The swing arm of a gear shaper's crank unit needs two fixed stops on its grey iron base, so that a flat pad 36 mm across under the arm comes to rest 6 mm above the base and parallel to it. Each stop stands 318 mm forward of the arm's pivot on a level land 72 mm long and at least 63 mm wide, with at least 37 mm of iron below, in oil mist at 10 to 40 °C. If the servo drives on at full torque, the positioning screw pulls the arm down with 75 kN at 758 mm from the pivot, so with an even share each stop takes 75 x 758/318/2 = 89 kN from the screw; we need 40 a year.

The arm only ever pushes this stop down, so a press fit is enough to keep it in place. I turn it from C45 bar, grind the shank to 12.03 mm for a 12 mm hole, and blacken it.

The head is 6 mm high, which sets the arm's lowest position, and 30 mm across, so it lies wholly under the 36 mm pad. Inside its 0.5 mm chamfer and outside the 0.5 mm chamfer that the hole needs, the underside bears on 528 mm² of the base. That gives 89,000/528 = 169 MPa in compression, which grey iron carries.

The shank is 18 mm long and stays well inside the 37 mm of iron. Next to the head it has a relief 2.5 mm wide and 0.3 mm deep. The grinding wheel runs out there, but the 0.6 mm fillet under the head reaches a radius of 6.32 mm, past the 6 mm of the hole. A sharp edge on the hole would hold the head 0.09 mm off the land, so I ask the base's designer for a 0.5 mm chamfer at its mouth. That opens the mouth to a radius of 6.5 mm, clear of the fillet, and the head seats flat.

The part in CadQuery (millimetres):

```python
"""Stop button. A pad under the arm lies flat on it at the lowest swing."""

import math
import cadquery as cq

PRESS = 0.03
EDGE_BREAK = 0.5
RELIEF = (2.5, 0.3, 0.6, 15)
STOP_D = 30
STOP_H = 6
STOP_SHANK = (12, 18)

width, depth, radius, ramp = RELIEF
floor = width - depth / math.tan(math.radians(ramp))
shank_r = (STOP_SHANK[0] + PRESS) / 2
root_r = shank_r - depth
head_r = STOP_D / 2

button = (
    cq.Workplane("XZ")
    .moveTo(0, -STOP_SHANK[1])
    .lineTo(shank_r - EDGE_BREAK, -STOP_SHANK[1])
    .lineTo(shank_r, -STOP_SHANK[1] + EDGE_BREAK)
    # the ground shank ends in a relief at its shoulder
    .lineTo(shank_r, -width)
    .lineTo(root_r, -floor)
    .lineTo(root_r, -radius)
    .tangentArcPoint((root_r + radius, 0), relative=False)
    .lineTo(head_r - EDGE_BREAK, 0)
    .lineTo(head_r, EDGE_BREAK)
    .lineTo(head_r, STOP_H - EDGE_BREAK)
    .lineTo(head_r - EDGE_BREAK, STOP_H)
    .lineTo(0, STOP_H)
    .close()
    .revolve(360, (0, 0, 0), (0, 1, 0))
)

result = button
```
